Where a 4.1 mm bundle of wires leaves a robot's forearm sideways, it must be held so that the wrist, which swings 90° each way, doesn't tug at the plug inside. The bundle passes through a window in a 3.5 mm aluminium plate; measured from an M2.5 thread in that plate, the window's lower edge is 6 mm up, the bundle's centre 11 mm up and the window's upper edge 27 mm up. The window reaches 10 mm from the thread toward the wrist and 39 mm toward the elbow, and its corners have a radius of 4.5 mm. A cover's outer face lies 2.5 mm outside the plate, with a 14 mm wide cut-out round the bundle that is open downward, and 200 robot arms a year need one each.

The wires already have plugs on them, so they can't be threaded through a closed hole. The clip has a 4.1 mm bore with a 2.8 mm slot to its upper edge, and the wires are pressed in from there, one after another.

One screw would let the clip turn when the loop pulls. A tongue therefore reaches 2.5 mm into the window and stands on its lower edge with 0.1 mm of play. It also lengthens the bundle's seat to 5 mm.

The bore alone doesn't hold the bundle lengthways: both measure 4.1 mm, so nothing squeezes the wires and a pull would reach the plug. Each clip therefore gets a 2.5 mm wide cable tie, drawn tight round the bundle against the tongue's inner face. Its head is up, since only 3 mm are free between the bundle and the window's lower edge. The tie can't follow through the bore, and it keeps single wires from slipping out of the slot.

The outer part is 2.5 mm thick, so it ends flush with the cover, and 10 mm wide, which leaves 2 mm on each side in the cut-out. The screw passes through a 2.9 mm hole.

Sintered PA12 needs no tool. It gives the slot hardly any spring, since the slot's sides are 3 mm thick and only 4.5 mm long, but single wires pass the 2.8 mm without it.

The model, in build123d:

```python
"""Window clip. Holds the wrist loop, with a cable tie on its inner side, where it leaves the forearm; its tongue stands on the window's sill.

The origin lies on the elbow's axis, in the middle of the arm; z is up and y points out of the plate.
The M2.5 thread is at x = 198, z = 46, and the plate's outer face at y = 22.5.
"""

from build123d import *

CLEARANCE = {2: 2.4, 2.5: 2.9, 3: 3.4, 4: 4.5, 5: 5.5, 6: 6.6}
COUNTERBORE = {2: 4.4, 2.5: 5.2, 3: 6.2, 4: 7.8, 5: 9.5, 6: 11}
WEB = 4
PLATE_IN = 19
PLATE_OUT = 22.5
COVER_HALF = 25
WRIST_LEAD_OUT = (198, 57)
WINDOW_CLIP_SCREW = (198, 46)
WINDOW_SILL = 52
BUS_D = 4.1


def disc(d, at=(0, 0)):
    with BuildSketch() as s:
        with Locations(at):
            Circle(d / 2)
    return s.sketch


def outline(*corners):
    """A polygon; a third number rounds that corner."""
    with BuildSketch() as s:
        Polygon(*[c[:2] for c in corners], align=None)
        for c in corners:
            if len(c) > 2 and c[2] > 0:
                fillet(s.vertices().sort_by_distance((c[0], c[1], 0))[0], c[2])
    return s.sketch


def rect(u0, u1, v0, v1, r=0):
    return outline((u0, v0, r), (u1, v0, r), (u1, v1, r), (u0, v1, r))


ADD = Mode.ADD
CUT = Mode.SUBTRACT
DOWN = (Align.CENTER, Align.CENTER, Align.MAX)


def extrude_y(sketch, y0, y1, mode=ADD):
    """The sketch's coordinates are x and z."""
    extrude(Plane.XZ.offset(-y0) * sketch, y1 - y0, dir=(0, 1, 0), mode=mode)


def frame(origin, z, x=None):
    return Plane(origin, x_dir=x, z_dir=z).location


def on_y(y, out, points):
    return [frame((x, y, z), (0, out, 0), (1, 0, 0)) for x, z in points]


def drilled(places, d, depth):
    with Locations(*places):
        Cylinder(d / 2, depth, align=DOWN, mode=CUT)


def cleared(places, m, depth, counterbore=0):
    drilled(places, CLEARANCE[m], depth)
    if counterbore:
        drilled(places, COUNTERBORE[m], counterbore)


x, z = WRIST_LEAD_OUT
with BuildPart() as p:
    extrude_y(rect(x - 5, x + 5, WINDOW_CLIP_SCREW[1] - 4, z + 4.5, 2), PLATE_OUT, COVER_HALF)
    extrude_y(rect(x - 5, x + 5, WINDOW_SILL + 0.1, z + 4.5, 2), PLATE_IN + 1, PLATE_OUT)
    extrude_y(disc(BUS_D, WRIST_LEAD_OUT), PLATE_IN, COVER_HALF, CUT)
    extrude_y(rect(x - 1.4, x + 1.4, z, z + 5), PLATE_IN, COVER_HALF, CUT)
    cleared(on_y(COVER_HALF, 1, [WINDOW_CLIP_SCREW]), 2.5, WEB)

result = p.part
```
